We need 5,000 turning rings a year for a joint bearing that carries an arm: 187 N m tilting, 87 N m torque. z = 0 is the rear face, against a gear's rim.

- Arm: 90 H7 bore; twelve M3 bolts right through on an 84 mm circle, from 15°.
- Rim: spigot 72.995 h5, 1.5 mm long; four M3 screws entering 5 mm on the 84 circle, from 30°; 1 mm O-ring, 75.5 bore, squeezed to 0.8.
- Rollers: 36, 5 x 4.8 mm, crossed at 45° on a 70 mm circle at z = 7.5, preload 0.002. The inner ring is one piece, 69.4 mm across.
- Front: shaft seal 78 x 4 mm, its back at z = 17.3.
- Rollers enter radially at 180°. A plug closes the way: shank 7.995, head 9.5 x 1.2 mm with its top at radius 44.7. A 3 x 12 mm pin parallel to the axis locks it, 41 mm out and 4 mm aside, from z = 0.5.

Since the inner ring is one piece, the rollers have to come in through this one. Keeping it whole means the preload does not depend on the arm's bolts. A crossed roller is under 7 mm across, so the radial hole is 8 mm. A 10 mm counterbore, 1.5 mm deep, seats the plug's head 0.3 mm below the surface.

The ring is forged in 100Cr6, turned and drilled; the raceway is hardened to 60 HRC and ground. Its 90° V has a 0.6 mm relief at the point and shoulders at 70.6 mm. Only 1.6 mm of steel separates that relief from the 3.5 mm bolt holes, which the fixed 84 mm circle dictates.

A 73 H6 seat, 2 mm deep, centres the rim. The O-ring groove is 1.5 mm wide and 0.8 mm deep. The seal seat is 4.2 mm deep in a width of 17.5 mm. The pin's hole ends in a cone with a 1.5 mm hole through to the front, which vents it and takes a punch.

The model, in CadQuery:

```python
"""Outer ring."""

from math import atan, cos, degrees, hypot, radians, sin, sqrt
import cadquery as cq

EDGE = 0.3                                          # usual chamfer
FINE_EDGE = 0.2                                     # at holes and on thin rings
BOLT_HOLE = 3.5                                     # clearance for M3
M3 = 3
M3_CORE = 2.5
THREAD_DEPTH, CORE_DEPTH = 6, 7.5                   # M3, for the rim's screws
OUTER_D, OUTER_W, OUTER_EDGE = 90, 17.5, 0.5        # h7 pilot
OUTER_BORE = 70.6
OUTER_PCD, OUTER_HOLES, OUTER_FIRST = 84, 12, 15
RIM_SCREWS, RIM_SCREW_FIRST = 4, 30
RIM_SEAT_D, RIM_SEAT_DEPTH = 73, 2                  # H6, centres the gear's rim
RIM_GROOVE_D, RIM_GROOVE_W = 76.5, 1.5              # mean diameter of the O-ring's groove
SEAL_D = 78
SEAL_SEAT_DEPTH, SEAL_SEAT_FILLET = 4.2, 0.5
ROLLER_PCD = 70
ROLLER_D = 5
PRELOAD = 0.002                                     # on each roller; the rollers' sort is chosen to suit the measured grooves
VEE = (ROLLER_D - PRELOAD) / sqrt(2)                # from the rollers' centre to the point of a 90 degree groove
RELIEF_W, RELIEF_DEPTH = 0.6, 0.1                   # grinding relief at that point
PLUG_D = 8
PLUG_SUNK = 0.3
PLUG_ANGLE = 180
PLUG_HEAD_T = 1.2
PLUG_SEAT_D = 10
PIN_D, PIN_L, PIN_SUNK = 3, 12, 0.5                 # dowel ISO 2338 m6, in an H7 hole that is honed through ring and plug together
PIN_OUT, PIN_SIDE = 41, PLUG_D / 2                  # it lies half in the plug's flank, so that the plug fits one way round only
KNOCK_OUT_D = 1.5                                   # vents the pin's hole, and takes a punch
CORD_ROOM = 0.8
RIM_T = 3
OUTER_Z = RIM_T
ROLLER_Z = 10.5
OUTER_ANGLES = [OUTER_FIRST + 360 / OUTER_HOLES * k for k in range(OUTER_HOLES)]
RIM_SCREW_ANGLES = [RIM_SCREW_FIRST + 360 / RIM_SCREWS * k for k in range(RIM_SCREWS)]
PIN_PCD, PIN_ANGLE = 2 * hypot(PIN_OUT, PIN_SIDE), PLUG_ANGLE + degrees(atan(PIN_SIDE / PIN_OUT))


def polar(r, angle):
    return r * cos(radians(angle)), r * sin(radians(angle))


def on_face(part, pcd, angles, z, way=1):
    """Points for holes on a circle, in a face of the part that looks along +z or -z."""
    plane = cq.Plane(origin=(0, 0, z), xDir=(1, 0, 0), normal=(0, 0, way))
    return part.copyWorkplane(cq.Workplane(plane)).pushPoints([polar(pcd / 2, way * angle) for angle in angles])


def radial(part, r, angle, z=0):
    """A workplane on the part that looks away from the axis, with its y along it."""
    plane = cq.Plane(origin=(*polar(r, angle), z), xDir=(*polar(1, angle + 90), 0), normal=(*polar(1, angle), 0))
    return part.copyWorkplane(cq.Workplane(plane))


def raceway(shoulder_r, z):
    """Corners of the V groove with its relief, rising in z."""
    point = ROLLER_PCD / 2 + VEE
    half, flank_end, floor = point - shoulder_r, point - RELIEF_W / 2, point + RELIEF_DEPTH
    return [(shoulder_r, z - half), (flank_end, z - RELIEF_W / 2), (floor, z - RELIEF_W / 2),
            (floor, z + RELIEF_W / 2), (flank_end, z + RELIEF_W / 2), (shoulder_r, z + half)]


r, bore, seal, seat = OUTER_D / 2, OUTER_BORE / 2, SEAL_D / 2, RIM_SEAT_D / 2
race_z, floor, plug_seat = ROLLER_Z - OUTER_Z, OUTER_W - SEAL_SEAT_DEPTH, r - PLUG_SUNK - PLUG_HEAD_T
ring = (
    cq.Workplane("XZ")
    .polyline([
        (seat + EDGE, 0), (seat, EDGE), (seat, RIM_SEAT_DEPTH), (bore, RIM_SEAT_DEPTH), *raceway(bore, race_z),
        (bore, floor), (seal, floor), (seal, OUTER_W - EDGE), (seal + EDGE, OUTER_W),
        (r - OUTER_EDGE, OUTER_W), (r, OUTER_W - OUTER_EDGE), (r, EDGE), (r - EDGE, 0)])
    .close()
    .revolve(360, (0, 0, 0), (0, 1, 0))
    .edges("%CIRCLE")
    .filter(lambda e: abs(e.Center().z - floor) < 0.01 and abs(e.radius() - seal) < 0.01)
    .fillet(SEAL_SEAT_FILLET)
)

# O-ring groove
ring = ring.cut(
    cq.Workplane("XY")
    .circle((RIM_GROOVE_D + RIM_GROOVE_W) / 2)
    .circle((RIM_GROOVE_D - RIM_GROOVE_W) / 2)
    .extrude(CORD_ROOM)
)

for z, way in [(OUTER_W, 1), (0, -1)]:
    ring = on_face(ring, OUTER_PCD, OUTER_ANGLES, z, way).cskHole(BOLT_HOLE, BOLT_HOLE + 2 * FINE_EDGE, 90)

ring = on_face(ring, OUTER_PCD, RIM_SCREW_ANGLES, 0, -1).hole(M3_CORE, CORE_DEPTH)
ring = on_face(ring, OUTER_PCD, RIM_SCREW_ANGLES, 0, -1).cskHole(M3, M3 + 2 * FINE_EDGE, 90, THREAD_DEPTH)

# seat for the plug's head
ring = radial(ring, r, PLUG_ANGLE, race_z).cskHole(
    PLUG_SEAT_D, PLUG_SEAT_D + 2 * EDGE, 90, PLUG_SUNK + PLUG_HEAD_T)
# filling hole
ring = radial(ring, plug_seat, PLUG_ANGLE, race_z).cskHole(
    PLUG_D, PLUG_D + 2 * EDGE, 90, plug_seat - ROLLER_PCD / 2)

# for the plug's pin
ring = on_face(ring, PIN_PCD, [PIN_ANGLE], 0, -1).cskHole(PIN_D, PIN_D + 2 * FINE_EDGE, 90, PIN_SUNK + PIN_L)
# the pin stops on this cone
ring = on_face(ring, PIN_PCD, [PIN_ANGLE], PIN_SUNK + PIN_L, -1).cskHole(KNOCK_OUT_D, PIN_D, 140)

result = ring
```
